A hydraulic tank needs a wall across its middle, so that returning oil calms down and loses its air before the pumps draw it in again. One per machine, 30 machines a year.

Inside, the steel tank is 312 mm wide where the wall stands, 654 mm long and 405 mm high. It holds 73 L, which puts the surface about 358 mm above the floor. Suction and return enter through the floor, 240 mm to either side of the wall.

The flow is 145 L/min. It should cross slowly and without splashing. The only drain is on the suction side, and it has to empty both halves. The machine turns sharply and works on slopes, so the oil will surge from side to side.

The wall must let oil through below the surface and stop it above. It is a flat 312 × 380 mm plate, so it reaches 22 mm above the oil and leaves a 25 mm air gap under the tank's roof.

Twelve holes of 50 mm, in three rows centred 90, 160 and 230 mm above the floor, carry the flow. Together they open 236 cm², so 145 L/min crosses at 0.1 m/s. The highest edge lies about 100 mm under the surface, and no oil falls through air and foams.

A slot at the wall's foot, 24 mm wide and 32 mm high, lets the far half run down to the drain. It runs out through the plate's lower edge, because a round 24 mm hole centred 20 mm above the floor would hold back the last 8 mm. That is 0.8 L, with the water and dirt that settle there. The floor weld must stop at either side of the slot and leave it open.

I take 3 mm S235, laser cut. It welds to the steel tank's floor and sides, which hold it against the surge. It stays unpainted, as oil protects it.

The part in CadQuery (millimetres):

```python
"""Oil tank baffle. It stands on the tank's floor at z = 0, and the slot at its foot drains the far half down to the floor."""

import cadquery as cq

TANK_T = 3
OIL_TANK = (330, 660, 408)
OIL_BAFFLE_H = 380
BAFFLE_PORTS, BAFFLE_PORT_D = [(70 * (i - 1.5), 90 + 70 * j) for i in range(4) for j in range(3)], 50  # the oil crosses at 0.1 m/s, well under its surface
FLAP_D = 24  # the width of the drain slot at its foot, and below it the height of the centre of the slot's round top
FLAP_Z = 20

size = OIL_TANK
high = OIL_BAFFLE_H

slot = cq.Workplane("XZ").slot2D(2 * FLAP_Z + FLAP_D, FLAP_D, angle=90).extrude(TANK_T, both=True)
holes = cq.Workplane("XZ").pushPoints(BAFFLE_PORTS).circle(BAFFLE_PORT_D / 2).extrude(TANK_T, both=True)

baffle = (
    cq.Workplane("XZ")
    .center(0, high / 2)
    .rect(size[0] - 6 * TANK_T, high)
    .extrude(TANK_T / 2, both=True)
    .cut(slot)  # its lower half falls outside the plate, so the slot is open at the floor
    .cut(holes)
)

result = baffle
```
